This is a quadcopter's deck: a battery is strapped on it and an action camera stands at its nose. 2,000 a year, low price.

Datum: frame centre, x sideways, y forward, both sides alike.

- It rests on 5 mm posts at (18, 52), (18, −8) and (9.8, −62.5), M3 from above. Nothing may stand up there, as the battery may overhang them.
- At the nose it lies on two walls, x = 11 to 17. The camera's mount is screwed through it at (14, 82.5) and (14, 100), M3.
- Side covers need holding down near (22, 50) and (22, −7).
- Two 20 mm straps wrap the plate at y = 22 and −29, inside x = 17.
- The battery's plug, 16 × 8 mm, rises between y = 55 and 79.

At full thrust the battery presses with 21 N and the camera with 12 N. Wet grass, antennas close by.

The antennas nearby and the price favour phenolic laminate, which lets radio through. The plate is 2 mm thick, routed, drilled and countersunk in one set-up.

The longest free span is 60 mm between posts. With all 21 N in its middle, the bending moment is 21 × 60 / 4 = 315 N·mm. The full-thickness strips there add up to 20.4 mm, so the stress is 315 / (20.4 × 2² / 6) = 23 MPa, low for this laminate.

The six post holes are countersunk to 5.6 mm for small 5 mm heads. The cone is 1.2 mm deep and leaves 0.8 mm of straight hole. These heads have a 0.2 mm rim above their own cone, and in a countersink of just 5 mm it would stand up from the plate, where nothing may. At 5.6 mm the heads lie 0.1 mm below the top. The four nose holes are plain, 3.2 mm.

Ears reach x = 23 over the covers. Between and behind them the edge draws in to about x = 15, so the front strap lies in a waist and cannot creep past the ears. The rear ears stop the other strap from moving forward only. A tapered window, 8.8 mm wide at its narrow end, passes the plug. Pockets 1 mm deep lighten the top.

The model, in CadQuery:

```python
"""Top plate."""

import cadquery as cq

TOP_T = 2
M3_CLEAR = 3.2
SINK_D = 5.6  # sinks the 5 mm heads and their 0.2 mm rim to 0.1 mm below the top
OUTSIDE_R, INSIDE_R = 0.5, 1.1
STACK_Y = 22
POST_X, POST_PITCH = 18, 60
FRONT_POST, REAR_POST = (POST_X, STACK_Y + POST_PITCH / 2), (POST_X, STACK_Y - POST_PITCH / 2)
TAIL_POST = (9.8, -62.5)
NOSE_X, NOSE_REAR_Y, NOSE_FRONT_Y = 14, 82.5, 100
NOSE_EDGE = [(6, 101.7), (10.3, 107), (17.7, 105.2)]
FRONT_EAR = [(17.9, 80), (19.3, 58.7), (21.3, 57.5), (23, 47.6), (15.2, 41.7)]
REAR_EAR = [(15.2, 5.2), (23.1, -2), (21.9, -12.3), (16.8, -14.4)]
TOP_TAIL = [(15, -50.7), (14.8, -66.5), (6.7, -71.2), (3.8, -60.3)]
LEAD_WINDOW = [(0, 78.8), (4.4, 76.3), (5.9, 58), (0, 55)]
NOSE_POCKET = [(7.5, 72.8), (12.2, 71.4), (15.1, 61.5), (8.8, 58.8)]
POCKET_DEPTH = 1
PAD_WINDOWS = [
    [(3, 48.1), (11.6, 53), (12.1, 47.7), (8, 44.2), (8, 2.2), (12.1, -1.1), (11.5, -6.8), (3, -2.2)],
    [(3, -10.3), (10.7, -14), (9.5, -48.6), (3, -54.8)],
]


def both(*places):
    """Each place on the right, and its twin on the left."""
    return [(side * x, y) for x, y in places for side in (1, -1)]


def whole(half):
    """The outline whose right half is given."""
    return [*half, *((-x, y) for x, y in reversed(half) if x)]


def flipped(points):
    return [(-x, y) for x, y in points]


def outline(points, outside, inside):
    """A polygon with its convex corners rounded to outside and its concave ones to inside."""
    if sum(a[0] * b[1] - b[0] * a[1] for a, b in zip(points, [*points[1:], points[0]])) < 0:
        points = points[::-1]
    sketch = cq.Sketch().polygon([*points, points[0]])
    corners = [cq.Vector(x, y, 0) for x, y in points]
    for before, corner, after in zip([corners[-1], *corners], corners, [*corners[1:], corners[0]]):
        turn = (corner - before).cross(after - corner).z
        nearest = cq.selectors.NearestToPointSelector(corner.toTuple())
        sketch = sketch.vertices(nearest).fillet(outside if turn > 0 else inside).reset()
    return sketch


def window(points):
    """An opening as the router leaves it."""
    return outline(points, INSIDE_R, OUTSIDE_R)


top = cq.Workplane("XY", origin=(0, 0, TOP_T))
pockets = [window(points) for pocket in (NOSE_POCKET, *PAD_WINDOWS) for points in (pocket, flipped(pocket))]

result = (
    cq.Workplane("XY")
    .placeSketch(outline(whole([*NOSE_EDGE, *FRONT_EAR, *REAR_EAR, *TOP_TAIL]), OUTSIDE_R, INSIDE_R))
    .extrude(TOP_T)
    .copyWorkplane(top)
    .placeSketch(window(whole(LEAD_WINDOW)))
    .cutThruAll()
    .copyWorkplane(top)
    .placeSketch(*pockets)
    .cutBlind(-POCKET_DEPTH)
    .pushPoints(both((NOSE_X, NOSE_REAR_Y), (NOSE_X, NOSE_FRONT_Y)))
    .hole(M3_CLEAR)
    .pushPoints(both(FRONT_POST, REAR_POST, TAIL_POST))
    .cskHole(M3_CLEAR, SINK_D, 90)
)
```
